Design the coloured band across the front of a laboratory autoclave, just under its deck. It hides the joint between the front panel and the cabinet, and it carries the company's blue.

Datum: x from the centre line, y from the rear wall, z from the floor, in mm.

- The cabinet sides are 610 apart over their outsides and end at y 716. Each has 3.2 mm pilot holes for 4.2 mm tapping screws at y 706, z 623 and 726.
- Ventilation slots in the sides begin behind y 642 and stay open.
- The deck's edge comes down to z 748. Its front has a 770 radius and reaches y 785.
- The front panel below has the same radius and reaches y 779 and z 648. The cabinet is open above it, and its upper screws, at z 630 on its inside, are reached through there with the band off.
- The cabinet is earthed, and its metal panels are earthed through their screws, bare metal on bare metal.
- Indoor use, wiped often. Removable for service.

Since the band has to be blue, its surface will be paint, and stainless underneath would be money nobody sees. I use 1.2 mm DC01 steel, laser cut, bowed and bent, then powder coated to 80 µm.

The bow takes the deck's 770 mm radius. Its middle comes to y 784.6, and about 1 mm further once the screws draw the returns in, so the band sits almost flush under the deck's edge and about 5 mm clear of the front panel.

It runs from z 603 to 746. That leaves 2 mm under the deck, so it pulls off forwards without scraping the deck's edge, and it covers the top 45 mm of the front panel. With it off, that panel's upper screws are reached over its top.

At each end a return 23 mm deep wraps round the cabinet's side, well short of the slots. Two 4.5 mm holes in each return take the screws from the side, so the front face stays plain.

The returns are 611 mm apart inside. At 610 mm, the cabinet's own width, the two coats would bring that to 609.84 mm, and they would scrape the sides. Coated, they now clear each side by 0.42 mm, and the screws draw them in.

The coat also insulates the band from the cabinet's earth, so one screw has a toothed washer under its head, which bites through to the steel. The bond must be measured once the band is on.

The model, in OpenSCAD:

```openscad
// Fascia. x and y are the brief's; z = 0 is the band's lower edge, 603 above the floor.

$fn = 96;

HALF = 305;
SIDE = 716;
PANEL_T = 1.2;
ROOM = 0.5;  // at each side, for the coat and to slide on
BOW_R = 770;
FASCIA_Z = 603;
BOX_TOP = 746;
FASCIA_SCREW_Y = SIDE - 10;
FASCIA_SCREW_Z = [FASCIA_Z + 20, BOX_TOP - 20];
CLEAR = 4.5;  // for 4.2 mm tapping screws, one with a toothed washer for the earth

function arc(centre, r, from, to, steps) =
    [for (k = [0 : steps]) let (a = from + (to - from) * k / steps)
        centre + r * [cos(a), sin(a)]];

function reversed(points) = [for (k = [len(points) - 1 : -1 : 0]) points[k]];

// The section of a rolled front panel with two returns.
module bowed(half, y, back) {
    slope = asin((half - 12) / BOW_R);
    rise = half * tan(slope);
    bend = 2 * PANEL_T;
    bend_x = half - bend;
    bend_y = y - bend * (1 - sin(slope)) / cos(slope);
    bow_y = y + rise - BOW_R / cos(slope);

    // One skin of the sheet, from the right return to the left one.
    function skin(inset) = concat(
        [[half - inset, back]],
        arc([bend_x, bend_y], bend - inset, 0, 90 - slope, $fn / 4),
        arc([0, bow_y], BOW_R - inset, 90 - slope, 90 + slope, $fn),
        arc([-bend_x, bend_y], bend - inset, 90 + slope, 180, $fn / 4),
        [[inset - half, back]]
    );

    polygon(concat(skin(0), reversed(skin(PANEL_T))));
}

// Holes along x, reaching depth to both sides of each place.
module bore(places, d, depth) {
    for (at = places)
        translate(at)
            rotate([0, 90, 0])
                cylinder(d = d, h = 2 * depth, center = true);
}

difference() {
    linear_extrude(BOX_TOP - FASCIA_Z)
        bowed(HALF + ROOM + PANEL_T, SIDE + 5, SIDE - 18);
    bore([for (z = FASCIA_SCREW_Z) [0, FASCIA_SCREW_Y, z - FASCIA_Z]], CLEAR, HALF + 2);
}
```
